Between a glass flask and the electric heating cord of a laboratory heater lies a seat that passes heat, carries 10 N and lets spills through. Measured down from the housing's top face, a bulb of 83 to 87 mm rests with its lowest point at 60 mm; the steel lip of the opening, Ø100.8, has its underside at 9 mm, and a retaining ring, 112 mm outside and 6 mm high, stands behind the lip from that level up. Ten turns of 4 mm cord at 5.3 mm pitch are tied to the back, which can reach 550 °C, where a thermal cut-out opens, when the flask is dry. The yearly need is 8,000.

At 550 °C no rubber or ordinary textile survives, and a hard seat would touch the bulb at few points. Knitted glass yarn is soft, porous and can be sewn. It is good to 550 °C, so it just meets the heat, with no margin. The knit is stretched over a flask-shaped former and trimmed at the hem.

- **Seat:** a sphere of R44, 0.5 mm more than the largest bulb's radius, so that the bulb doesn't wedge. It runs 68° up from the bottom.
- **Flare:** from there the wall opens straight, 22° off vertical, to meet the lip at about Ø100.6. It guides the bulb in.
- **Skin:** 1.3 mm thick in 14 ribbed rows at 5.3 mm pitch, thin enough to pass heat, with a hollow at each stitch above the two lowest rows.
- **Hem:** 1 mm thick; it turns outward under the lip and up round the outside of the ring, where it can be laced.

The part in FreeCAD (millimetres):

```python
"""Nest. Z runs up from the bench; the housing's top face is at Z = 170."""

import FreeCAD as App
import Part
from FreeCAD import Vector
from math import cos, degrees, pi, radians, sin, sqrt, tan

HEIGHT = 170
LIP_Z = 161
SEAT_R, DEPTH, FLARE = 44, 60, 22
SEAT_Z = HEIGHT - DEPTH + SEAT_R
SEAT_ARC = radians(90 - FLARE)
MERIDIAN = SEAT_R * SEAT_ARC + (LIP_Z - SEAT_Z + SEAT_R * cos(SEAT_ARC)) / sin(SEAT_ARC)
KNIT, STITCH, ROWS, CREST, FURROW, EYE_R, EYE_DEPTH = 1, 5.3, 14, 1.6, 0.7, 2.1, 1.5
KNIT_BACK = 2
FURROWS = [MERIDIAN - k * STITCH for k in range(ROWS, 0, -1)]
RING_H = 6
HEM_R = 56
HEM_Z = LIP_Z + RING_H


def meridian(s, out=0):
    """(r, z) at the length s up the nest from its bottom, and so far behind the seat."""
    a = min(s / SEAT_R, SEAT_ARC)
    run = s - a * SEAT_R
    return (SEAT_R + out) * sin(a) + run * cos(a), SEAT_Z - (SEAT_R + out) * cos(a) + run * sin(a)


def turned(*points):
    """A solid of revolution from its (r, z) corners."""
    corners = [Vector(r, 0, z) for r, z in points]
    profile = Part.Face(Part.makePolygon(corners + corners[:1]))
    return profile.revolve(Vector(0, 0, 0), Vector(0, 0, 1), 360)


def knit_line(crest, furrow, out=0, top=HEM_Z):
    """One face of the knit in section: the rows, then the hem under the lip and up behind the ring."""
    steps = ((0, furrow), ((STITCH - CREST) / 2, crest), ((STITCH + CREST) / 2, crest))
    rows = [meridian(s + along, deep) for s in FURROWS for along, deep in steps]
    return [meridian(0, furrow), *rows, (meridian(MERIDIAN)[0] + out, LIP_Z - out), (HEM_R + out, LIP_Z - out), (HEM_R + out, top)]


def stitch_eyes():
    """The hollow at each stitch; the rounds lose stitches toward the bottom."""
    # Half the side of the square at the mouth and at the floor
    mouth = EYE_R / sqrt(2)
    floor = mouth - (EYE_DEPTH + 0.2) * tan(radians(30))
    eye = Part.makeWedge(-mouth, -0.2, -mouth, -floor, -floor, mouth, EYE_DEPTH, mouth, floor, floor)
    # Stand it along z, with a corner on x
    eye = eye.rotated(Vector(0, 0, 0), Vector(1, 0, 0), 90).rotated(Vector(0, 0, 0), Vector(0, 0, 1), 45)
    places = []
    for s in FURROWS[2:]:
        r, z = meridian(s)
        count, lean = round(2 * pi * r / STITCH), 180 - degrees(min(s / SEAT_R, SEAT_ARC))
        seat = App.Placement(Vector(r, 0, z), App.Rotation(Vector(0, 1, 0), lean))
        places += [
            App.Placement(Vector(0, 0, 0), App.Rotation(Vector(0, 0, 1), 360 * (i + 0.5) / count)) * seat
            for i in range(count)
        ]
    return [eye.transformed(place.toMatrix()) for place in places]


# Knitted glass yarn; the rows and stitches are formed in one skin
nest = turned(*knit_line(0, FURROW), *reversed(knit_line(KNIT_BACK - FURROW, KNIT_BACK, KNIT)))
nest = nest.cut(stitch_eyes()).removeSplitter()

result = nest
Part.show(result)
```
